- Trim piece for the front of a webcam: hides two screw holes and lets two indicator lamps show only when lit.
- Datum: the lens axis, seen from the front.
- Screw wells to cover: 4.5 mm across, at (±27, 0).
- Lamps behind 3.4 mm holes at (±14.7, −8.2), one red, one green.
- A focus ring, 21.7 mm across at this level, turns at the centre, in a 22.7 mm hole, and must not rub.
- A microphone hole, 1.6 mm across at (−27.6, −7.5), stays open.
- The front is flat to 15.3 mm above and below the axis. The piece lies in a recess and may take up to 1.2 mm of the 2.2 mm plate.
- Touched daily; 200,000 a year.

The lamps must show through but the holes must not, which calls for a smoked clear plastic. I choose PC, moulded 1 mm thick throughout, which leaves 1.2 mm of plate beneath.

The outline is a cross because of what it has to reach. The centre block, 25.1 mm high, surrounds the ring and covers the lamps with at least 1.6 mm of bonding land round each hole. Two arms run out to 30.5 mm, 1.3 mm past the screw wells. They are only 8.9 mm high, which keeps them 2 mm clear of the microphone hole.

The centre hole is 22.7 mm, like the plate's, so the ring has 0.5 mm all round. The corners have 2.4 mm radii, which fill well and do not lift under a fingernail. The piece is glued in, with its gate on the lower edge.

The model, in CadQuery:

```python
"""Panel."""

import cadquery as cq

PANEL = (16.5, 12.55)
PANEL_ARM = (20, 4.45, 30.5)
PANEL_T = 1
RING_HOLE = 22.7

(x, y), (root, half, tip) = PANEL, PANEL_ARM
end = tip - 1.2

# The centre panel's outline.
panel = (
    cq.Workplane("XY")
    .moveTo(-end, half)
    .lineTo(-root, half)
    .lineTo(-x, y)
    .lineTo(x, y)
    .lineTo(root, half)
    .lineTo(end, half)
    .threePointArc((tip, 0), (end, -half))
    .lineTo(root, -half)
    .lineTo(x, -y)
    .lineTo(-x, -y)
    .lineTo(-root, -half)
    .lineTo(-end, -half)
    .threePointArc((-tip, 0), (-end, half))
    .close()
    .extrude(PANEL_T)
    .edges("|Z")
    .fillet(2.4)
)

ring_hole = cq.Workplane("XY").circle(RING_HOLE / 2).extrude(PANEL_T)

result = panel.cut(ring_hole)
```
